A floor-standing vending machine rolls on four casters. This part runs from front to back under the cabinet's base and passes the load of two of them into it. Measure x from the casters' centre line, y from the base's front face, z from the top of the caster plates.

- Caster bolts: M8, 62 across by 80 along, centred at y 75 and y 625.
- Levelling feet: M12 stems at x 0, y 170 and 530.
- Tapped pads, 8 thick and 86 wide, lie on this part over y 20 to 190 and 510 to 680. They hold the threads.
- The base sheet's underside is at z 30.5. Its front and rear walls have inner faces at y 2.5 and 697.5, with 2.5 bend radii.
- Air openings in the base begin 64 to one side of the centre line.
- Load: 1.6 kN at a caster.
- Indoors, on floors that are mopped.
- 600 a year.

The part has to bridge 30.5 mm between caster plates and base sheet and spread 1.6 kN along the base. I bend a U from 3 mm S235, open side up, so both flange edges meet the sheet and can be stitch-welded to it. It is powder-coated after welding.

The U is 110 mm wide. That leaves a flat floor of 98 mm for the 86 mm pads, and its edge stays 9 mm short of the air openings. It is 688 mm long and starts at y 6, which clears the bend inside the base's front wall.

The threads are in the pads, so the channel needs only clearance holes: eight of 9 mm for the caster bolts and two of 13 mm for the feet. The bolts clamp the channel's floor between caster plate and pad. Laser cutting and two bends need no special tooling.

The model, in OpenSCAD:

```openscad
// Caster channel.

$fn = 96;

DEPTH = 700;
BASE_LOW = 100;
BASE_TOP = 133;
BASE_T = 2.5;
CASTER_Y = 75;
FOOT_Y = 170;
CASTER_BOLTS = [62, 80];
CHANNEL_W = 110;
CHANNEL_T = 3;
BOTH = [-1, 1];

high = BASE_TOP - BASE_T - BASE_LOW;
eps = 0.01;

function corners(a, b) = [for (s = BOTH, t = BOTH) [s * a / 2, t * b / 2]];

// Holes through the walls that lie within reach of the points.
module holes(d, points, reach = 6) {
    for (p = points)
        translate([p[0], p[1], 0])
            cylinder(d = d, h = 2 * reach, center = true);
}

// A rectangle that stands on y = 0, with its two lower corners rounded.
module trough(w, h, r) {
    hull() {
        for (s = BOTH)
            translate([s * (w / 2 - r), r]) circle(r);
        translate([-w / 2, r]) square([w, h - r]);
    }
}

// Section of the channel; the inside radius is one thickness.
module section(w, h, t) {
    difference() {
        trough(w, h, 2 * t);
        translate([0, t]) trough(w - 2 * t, h - t + eps, t);
    }
}

difference() {
    translate([0, DEPTH - 6, 0])
        rotate([90, 0, 0])
            linear_extrude(DEPTH - 12)
                section(CHANNEL_W, high, CHANNEL_T);
    holes(9, [for (y = [CASTER_Y, DEPTH - CASTER_Y], c = corners(CASTER_BOLTS[0], CASTER_BOLTS[1])) [c[0], y + c[1]]]);
    holes(13, [for (y = [FOOT_Y, DEPTH - FOOT_Y]) [0, y]]);
}
```
